In a robot joint a bundle of wires, 4.2 mm thick, comes up the middle of a turning tube. It must be tied on the joint's axis, so that it only twists as the joint turns, up to one turn each way. The part that holds it is wanted here.

Datum: the joint's axis, and the tops of two M3 standoffs at radius 63, 150° and 210°, on which the part rests. Two more standoffs screw down on top of it.

- Tie point: on the axis, 30 mm above the datum, with a common cable tie that can't slide.
- The turning tube and its hub, 33 mm across, end 2.3 mm below the datum.
- The cap's inside is 40 mm above it on the axis.
- Plugs at 0 ± 22° must stay within reach.
- No edge may cut the wires. 8,000 a year.

Two feet on one side and a tie point above the axis make a small bent bracket. I cut it from 2 mm sheet and tumble it, so that no sharp edge meets the wires. The alloy is 5052-H32, as the tab is bent up on an inside radius of only 2 mm, where 6061-T6 may crack.

Two stays, 7 mm wide, run from the standoffs and meet 11.5 mm short of the axis. They lie flat on the datum, so they pass 2.3 mm over the turning hub, and the side toward the plugs stays open.

The tab's face stands 2 mm from the axis, so a 4.2 mm bundle tied to it lies almost exactly on the axis. The tab is 9 mm wide, with a waist of 6 mm over 4 mm of its length at the tie point, which holds the tie in place. It ends 34.5 mm up, about 5 mm under the cap.

The model, in OpenSCAD:

```openscad
// Shoulder wire plate. Its tab holds the bus on the axis, close under the cap.

$fn = 96;
eps = 0.01;

screw_clear = 3.4;
WIRE_PLATE = 2;
WIRE_PLATE_RISE = 15;

// a bar for a cable tie, which its waist keeps in place
TIE_BAR = 9;
TIE_WAIST = 6;
TIE_WAIST_LENGTH = 4;
TIE_HEAD = 4.5;
tie_round = 0.5;

// the wire plate's tab: its face from the axis, its bend, and where the stays meet
TAB_OFFSET = 2;
TAB_BEND = 2;
TAB_ROOT = 11.5;
STAY_WIDTH = 7;

// z runs along the joint from output to cap
crown = 93;
cap_r = 63;
stays = [150, 210];
z_deck = 36;
z_wire = z_deck + WIRE_PLATE_RISE;
z_axle_tie = crown - 12;

TAB_FOLD = -TAB_OFFSET - WIRE_PLATE - TAB_BEND;  // where the wire plate's bend begins
tab_rise = z_axle_tie - z_wire - WIRE_PLATE - TAB_BEND;  // from the end of the bend to the tie

function polar(r, angle) = [r * cos(angle), r * sin(angle)];

// It runs along x, from so far before the tie at the origin.
module tie_bar(length) {
    offset(r = tie_round) offset(r = -2 * tie_round) offset(delta = tie_round)
        difference() {
            translate([-length, -TIE_BAR / 2])
                square([length + TIE_HEAD, TIE_BAR]);
            for (y = [-TIE_WAIST, TIE_WAIST])
                translate([0, y])
                    square([TIE_WAIST_LENGTH, TIE_WAIST], center = true);
        }
    // the root keeps its square corners
    translate([-length, -TIE_BAR / 2])
        square([length / 2, TIE_BAR]);
}

// The two stays, as far as the bend.
module wire_plate_outline() {
    difference() {
        union() {
            translate([-TAB_ROOT - 2, -TIE_BAR / 2])
                square([TAB_ROOT + TAB_FOLD + 2, TIE_BAR]);
            for (a = stays)
                hull() {
                    translate([-TAB_ROOT, 0]) circle(d = STAY_WIDTH);
                    translate(polar(cap_r, a)) circle(d = STAY_WIDTH);
                }
        }
        for (a = stays)
            translate(polar(cap_r, a)) circle(d = screw_clear);
    }
}

// Side view of the bend about its axis, with ends that reach into the plate and the tab.
module bend_profile() {
    outer = TAB_BEND + WIRE_PLATE;
    intersection() {
        difference() {
            circle(r = outer);
            circle(r = TAB_BEND);
        }
        translate([0, -outer]) square(outer);
    }
    translate([-eps, -outer]) square([eps, WIRE_PLATE]);
    translate([TAB_BEND, 0]) square([WIRE_PLATE, eps]);
}

union() {
    linear_extrude(WIRE_PLATE) wire_plate_outline();

    translate([TAB_FOLD, 0, WIRE_PLATE + TAB_BEND])
        rotate([90, 0, 0])
            linear_extrude(TIE_BAR, center = true) bend_profile();

    translate([-TAB_OFFSET, 0, z_axle_tie - z_wire])
        rotate([0, -90, 0])
            linear_extrude(WIRE_PLATE) tie_bar(tab_rise);
}
```
